An actuator hangs from a threaded stud that passes through its gear case, and this nut clamps the case onto the stud. The stud's thread is M28 x 1.5 and stands 8 mm out of a steel washer 40 mm across with a 28.3 mm bore. The cheeks of the customer's fork come to 11 mm from that washer. The nut takes 5,000 N when the actuator pushes, is undone whenever the cover comes off, and sits outdoors in rain. Yearly need: 4,000.

With 11 mm to the fork and 8 mm of thread, the nut has to be thin. At 7 mm it leaves 4 mm to the fork and one millimetre of thread showing.

The thread has strength to spare. If only half of its length shears at the 26.4 mm root, 5,000 / (π x 26.4 x 3.5) is 17 N/mm². Free-cutting steel is enough, and the nut is turned, tapped and plated with zinc-nickel, 5 to 8 µm thick. Blackening would hardly slow rust: in the rain the nut would rust and could seize on the stud. At 8 µm the plating takes 4 x 0.008 = 0.032 mm off the thread's pitch diameter, which is just the play that a 6g stud leaves, so the stud's own thread can't be plated as well.

It is 36 mm across flats, which takes an ordinary spanner, and its face stays inside the washer. The contact ring, from 28.3 to 35.6 mm, presses the washer with about 14 N/mm². Both faces have their corners chamfered at 30°, so the nut can go on either way round. Nothing in its shape keeps it from working loose, so its thread is set with medium-strength locking compound, fresh each time it goes on; a spanner still undoes it. The compound also fills the thread and keeps rain off the stud's unplated flanks inside the nut. The millimetre of thread that shows would still rust, and the nut must pass over it to come off, so it is greased once the nut is tight, and wiped clean before fresh compound goes on.

The model, in CadQuery:

```python
"""Stud nut. Plated with zinc-nickel after tapping; its thread is set with locking compound."""

from math import radians, sqrt, tan
import cadquery as cq

STUD_THREAD = (28, 1.5)
STUD_NUT_AF = 36
STUD_NUT_T = 7


def hexagon_corners(across_flats, start, end):
    """The turned outline of a hexagon whose corners are chamfered at 30 degrees."""
    flat, corner = across_flats / 2 - 0.2, across_flats / sqrt(3) + 0.2
    drop = (corner - flat) * tan(radians(30))
    return [(flat, start), (corner, start + drop), (corner, end - drop), (flat, end)]


turned = (
    cq.Workplane("XZ")
    .polyline([(0, 0), *hexagon_corners(STUD_NUT_AF, 0, STUD_NUT_T), (0, STUD_NUT_T)])
    .close()
    .revolve(360, (0, 0), (0, 1))
)

result = (
    cq.Workplane("XY")
    .polygon(6, 2 * STUD_NUT_AF / sqrt(3))
    .circle(STUD_THREAD[0] / 2)
    .extrude(STUD_NUT_T)
    .intersect(turned)
)
```
